- Surrounds a centrifuge rotor: it catches spills and must hold fragments if the rotor bursts. Datum: rotor axis, z from the bench; mm.
- Rotor: radius 62, z 70 to 110, centre of mass z 87.5, about 1.2 kJ at 14,500 rpm. A separate lid guards above z 90.
- Three supports at radius 38, 120 degrees apart, with M4 threads and faces at z 68, which are those of toothed washers 0.5 thick. Through them the bowl must be earthed, as it can be touched and lies above the mains supply.
- Motor: 57 across, reaches up to z 79 through the middle. It sways, and cooling air passes round it.
- Deck: underside z 90.5, with a collar of outer radius 70.2 down to z 87. Below the collar hangs a foam ring, radius 66 to 73, z 82 to 87, to be squeezed from outside.
- Lid lock from radius 75.6 outward, with screws reaching in to radius 70.5 below z 64.5; power supply up to z 58.5.
- Must hold 24 mL of spilt sample; wiped with 70% ethanol.
- 3,000 a year.

A burst rotor is best met by a ductile wall without a seam, so the bowl is deep-drawn from one DC01 blank, 1.9 mm thick. The 20 mm of wall beside the rotor can absorb about 17,000 mm³ × 350 MPa × 0.2 = 1.2 kJ if it stretches by a fifth. Only a burst test can prove that.

The inside radius of 71.2 mm leaves 9.2 mm round the rotor and squeezes the foam ring by 1.8 of its 7 mm. The wall rises behind the collar to z 90, past the rotor's centre of mass.

The floor's outer part lies 5 mm below the supports' faces. This trough holds about 40 mL before liquid reaches the screws or the 65 mm opening, which leaves a 4 mm ring round the motor. Generous corner radii let the sheet flow in one stroke. The holes are pierced and the rim trimmed afterwards, and powder coat keeps off rust. The toothed washers on the supports bite through the coat and so earth the bowl.

CAD program (OpenSCAD, mm):

```openscad
// Guard bowl.

$fn = 240;

CLEAR_4 = 4.5;
WALL = 2.5;
DECK_Z = 93;
PLATE_TOP = 27.5;
POST_R = 38;
POST_H = 40;
TOOTHED_T = 0.5;
BOWL_R = 71.2;
BOWL_T = 1.9;
BOWL_HOLE_R = 32.5;
TROUGH_R = 50;
TROUGH = 5;
BOWL_SEAT = PLATE_TOP + POST_H + TOOTHED_T;
BOWL_TOP = DECK_Z - WALL - 0.5;  // the wall rises behind the deck's collar, past the rotor's centre of mass
BOWL_Z = BOWL_SEAT - TROUGH;
eps = 0.01;

function unit(v) = v / norm(v);

// The arc that rounds corner c between its neighbours p and n.
function fillet(p, c, n, r, steps = 16) =
    let (
        u = unit(p - c),
        v = unit(n - c),
        half = acos(u * v) / 2,
        centre = c + unit(u + v) * r / sin(half),
        start = c + u * r / tan(half) - centre,
        a = atan2(start[1], start[0]),
        turn = sign(cross(c - p, n - c)) * (180 - 2 * half)
    )
    [for (i = [0 : steps]) centre + r * [cos(a + turn * i / steps), sin(a + turn * i / steps)]];

// Half the bowl's section, filled; with a lift of one thickness, its inside.
module bowl_form(lift = 0, top = BOWL_TOP) {
    slope = lift * tan(17.5);
    wall = BOWL_R + BOWL_T - lift;
    points = [
        [0, BOWL_SEAT + lift],
        [TROUGH_R - 7 + slope, BOWL_SEAT + lift],
        [TROUGH_R + slope, BOWL_Z + lift],
        [wall, BOWL_Z + lift],
        [wall, top],
        [0, top]
    ];
    polygon(concat(
        [points[0]],
        fillet(points[0], points[1], points[2], 3 + lift),
        fillet(points[1], points[2], points[3], 6 - lift),
        fillet(points[2], points[3], points[4], 8 - lift),
        [points[4], points[5]]
    ));
}

module bowl() {
    difference() {
        rotate_extrude()
            difference() {
                bowl_form();
                bowl_form(BOWL_T, BOWL_TOP + eps);
            }
        translate([0, 0, BOWL_SEAT]) {
            cylinder(r = BOWL_HOLE_R, h = 20, center = true);
            for (a = [0 : 120 : 240])
                rotate([0, 0, a])
                    translate([POST_R, 0, 0])
                        cylinder(d = CLEAR_4, h = 10, center = true);
        }
    }
}

bowl();
```
